A clock's second hand needs something to finish its centre, where the eye rests. Sizes are from the hand's front face, on its axis.

- The hand's hub, 6 mm across, is to be hidden.
- A plastic socket stands 1.2 mm out of the hand. It has small ribs, 3.5 mm across their tops, which may be crushed, and the part is carried by it alone.
- The lens is 3.7 mm in front of the hand.
- The part jumps round with the hand once a second, driven by very little torque, so it must be light and balanced.
- It is lit from the side at night and should look like polished metal.
- 200,000 a year.

A plain round dome is balanced by its shape, and one blow in a heading machine can form it in brass C260 while a pin sinks the seat behind. Chrome gives the polished look.

It is 7 mm across, so it covers the hub with 0.5 mm to spare all round. The height is 2 mm, which leaves 1.7 to the lens. The dome runs down to a straight rim of 0.6, so the edge isn't sharp.

The seat is 3.4 mm across and 1.2 deep. The socket's ribs are 0.1 larger and crush as the cap is pushed on, so it needs no glue. That leaves 0.8 mm of brass over the middle of the seat, and just under 0.5 at the seat's edge, where the dome is lower. The whole cap weighs about 0.35 g, close to the axis, where it adds little to what the hand's drive has to start and stop.

CAD program (FreeCAD, mm):

```python
"""Centre cap. The origin is on the hand's front face, and the dome points to -Z, toward the lens."""

import FreeCAD as App
import Part
from FreeCAD import Vector

HANDS = {"alarm": (-1.8, 7.4, 9.5, -90), "hour": (-3.5, 5.4, 7.8, -56), "minute": (-5.2, 3.4, 7, 60), "second": (-6.9, 3.4, 6, 215)}
CAP_D, CAP_H, CAP_RIM = 7, 2, 0.6
SOCKET_Z = (-1.2, 1.1)  # the socket of the second hand, from the hand's face

dome_h = CAP_H - CAP_RIM
dome_r = ((CAP_D / 2) ** 2 + dome_h**2) / (2 * dome_h)

dome = Part.makeSphere(dome_r, Vector(0, 0, dome_r - CAP_H))
cap = Part.makeCylinder(CAP_D / 2, CAP_H, Vector(0, 0, -CAP_H)).common(dome)
socket = Part.makeCylinder(HANDS["second"][1] / 2, -SOCKET_Z[0], Vector(0, 0, SOCKET_Z[0]))

result = cap.cut(socket)
Part.show(result)
```
